Inside a sealed gripper, a position sensor is turned by the output shaft through three small gears. This is the middle one.

Both neighbours are brass, module 0.4, 20°, unshifted. The driver has 18 teeth, 8.4 mm from this gear's axis. The sensor's gear has 28 teeth, 10.4 mm away, and is 1.8 mm wide. Both start level with the head of the screw on which this gear turns.

That steel shoulder screw has a 3.5 mm shoulder, 4 mm long between its head and an aluminium plate. The pocket around the gear is 11.4 mm across.

A hairspring loads the teeth with 0.06 to 0.13 N, always the same way. The gear swings by a little over one turn at up to 70 rpm. Friction must stay low and even, and nobody will oil it. 1,500 a year.

With almost no load, smooth dry running decides the material. Acetal slides on steel and brass without oil.

The distances fix the teeth: 2 × 8.4 / 0.4 − 18 = 24, which also suits the 28-tooth gear at 10.4 mm. The tip is 10.4 mm, leaving 0.5 mm all round in the pocket.

The toothed rim is only 1.7 mm thick, and on so short a bore it could tilt. A 6.5 mm hub lengthens the gear to 3.8 mm. That leaves 0.2 mm of end play on the 4 mm shoulder, and the bore is a little longer than it is wide. It is 3.55 mm across, for 0.05 mm of play. The hairspring keeps the gear against one side of the screw, so this play doesn't reach the reading.

The gear is turned from rod and hobbed. At 1,500 a year that avoids a mould whose shrinkage would have to be tuned for such fine teeth.

The part in build123d (millimetres):

```python
"""Encoder idler."""

import math
from build123d import *

def polar(radius, angle, about=(0, 0)):
    return about[0] + radius * math.cos(math.radians(angle)), about[1] + radius * math.sin(math.radians(angle))


LEAD = 0.3  # lead-in of a bore if no other is given; this gear's has 0.2
PRESSURE_ANGLE, BACKLASH = 20, 0.04
IDLER = (0.4, 24, 0)


def tip_d(gear):
    return round(gear[0] * (gear[1] + 2 + 2 * gear[2]), 2)


END_PLAY = 0.1
ENCODER_WHEEL_T = 1.8
SHOULDER_SCREW = (3.5, 4, 5.5, 1.5, 3)  # DIN 923 M2.5: shoulder, its length, head, its height, thread length
IDLER_BORE, IDLER_T, IDLER_HUB_D, IDLER_H = 3.55, ENCODER_WHEEL_T - END_PLAY, 6.5, SHOULDER_SCREW[1] - 2 * END_PLAY
IDLER_TURNED = [(tip_d(IDLER), 0, 0.1), (tip_d(IDLER), IDLER_T, 0.1), (IDLER_HUB_D, IDLER_T, 0), (IDLER_HUB_D, IDLER_H, 0.2)]


def level(z):
    return Plane.XY.offset(z)


def chamfered(steps):
    """The (radius, height) points of a turned contour, its corners broken."""
    points = [(0, steps[0][1]), *[(d / 2, z) for d, z, _ in steps], (0, steps[-1][1])]
    out = []
    for before, here, after, (_, _, c) in zip(points, points[1:], points[2:], steps):
        toward = lambda p: tuple(h + c * (q - h) / math.dist(p, here) for h, q in zip(here, p))
        out += [toward(before), toward(after)] if c else [here]
    return out


def half_section(steps, bore=0, lead=LEAD):
    low, high, r = steps[0][1], steps[-1][1], bore / 2
    inside = [(r + lead, high), (r, high - lead), (r, low + lead), (r + lead, low)] if bore and lead else [(r, high), (r, low)]
    with BuildSketch(Plane.XZ) as sketch:
        Polygon(*chamfered(steps), *inside, align=None)
    return sketch.sketch


def tooth_gaps(gear):
    """The gaps between involute teeth; a tooth points along +X."""
    m, teeth, shift = gear
    alpha = math.radians(PRESSURE_ANGLE)
    base, root, out = m * teeth / 2 * math.cos(alpha), m * (teeth / 2 - 1.25 + shift), tip_d(gear) / 2 + 0.1
    involute = lambda a: math.tan(a) - a
    half_tooth = (math.pi / 2 + 2 * shift * math.tan(alpha) - BACKLASH / m) / teeth + involute(alpha)
    flank = lambda r, side: polar(r, side * math.degrees(math.pi / teeth - half_tooth + involute(math.acos(min(base / r, 1)))))
    foot = max(root, base)
    with BuildSketch() as gap:
        with BuildLine():
            for side in (1, -1):
                ThreePointArc(flank(foot, side), flank((2 * foot + out) / 3, side), flank(out, side))
                if foot > root:
                    Line(flank(root, side), flank(foot, side))
            Line(flank(root, 1), flank(root, -1))
            ThreePointArc(flank(out, 1), (out, 0), flank(out, -1))
        make_face()
    with BuildSketch() as gaps:
        with PolarLocations(0, teeth, start_angle=180 / teeth):
            add(gap.sketch)
    return gaps.sketch


def hobbed(gear, z0, z1):
    extrude(level(z0) * tooth_gaps(gear), z1 - z0, dir=(0, 0, 1), mode=Mode.SUBTRACT)


with BuildPart() as idler:
    revolve(half_section(IDLER_TURNED, IDLER_BORE, 0.2), Axis.Z)
    hobbed(IDLER, 0, IDLER_T)

result = idler.part
```
